A post carries landing load from a multicopter's gear arch straight up into a frame beam. It stands on the floor of a socket 36 mm deep, and its head enters another, 58 mm deep, and meets the beam's underside 226 mm above that floor. Both sockets are 28.5 mm in bore. From the floor up, M4 bolts cross at 7 and 25 mm, parallel to the aircraft's length, and at 176 and 208 mm, turned 62 degrees anticlockwise from those as seen from above, because the frame is turned against the gear. A 2 g landing on one skid presses with 1,060 N on the loaded side and pulls with 334 N on the other. It lives outdoors. 100 are needed a year.

Tube suits a part that mostly takes compression and has to fit two round sockets. I choose 28 mm tube in 6063-T6 with a 1.5 mm wall. Its section is 125 mm², or about 111 mm² at a bolt hole, so 1,060 N gives less than 10 MPa. When the post is pulled, two bolts share 334 N, and the wall bears 334 / (4 x 4 x 1.5) = 14 MPa.

The length is 226 mm, sawn square, so the ends carry the landing load by contact and the bolts only hold the post in place.

The work lies in the holes. Two pairs of 4.5 mm cross-holes are 62 degrees apart, which is awkward to mark out on a round tube. A drill jig sets both the angle and the heights in one clamping. Anodising protects the tube outdoors.

The model, in OpenSCAD:

```openscad
// Side post.

$fn = 96;

FRAME_TURN = -28;
BEAM_Z = 480;
BEAM_H = 60;
TOP = BEAM_H / 2;
M4 = 4.5;
POST_D = 28;
POST_WALL = 1.5;
POST_FOOT = 224;
POST_BOLTS = [231, 249];
SADDLE_BOLTS = [-80, -48];
POST_L = BEAM_Z - TOP - POST_FOOT;
turn = FRAME_TURN + 90;
eps = 0.01;

module bolt_hole(z) {
    translate([0, 0, z])
        rotate([0, 90, 0])
            cylinder(d = M4, h = POST_D + 2, center = true);
}

module post() {
    difference() {
        cylinder(d = POST_D, h = POST_L);
        translate([0, 0, -eps])
            cylinder(r = POST_D / 2 - POST_WALL, h = POST_L + 2 * eps);
        for (z = POST_BOLTS)
            bolt_hole(z - POST_FOOT);
        rotate([0, 0, turn])
            for (z = SADDLE_BOLTS)
                bolt_hole(BEAM_Z + z - POST_FOOT);
    }
}

post();
```
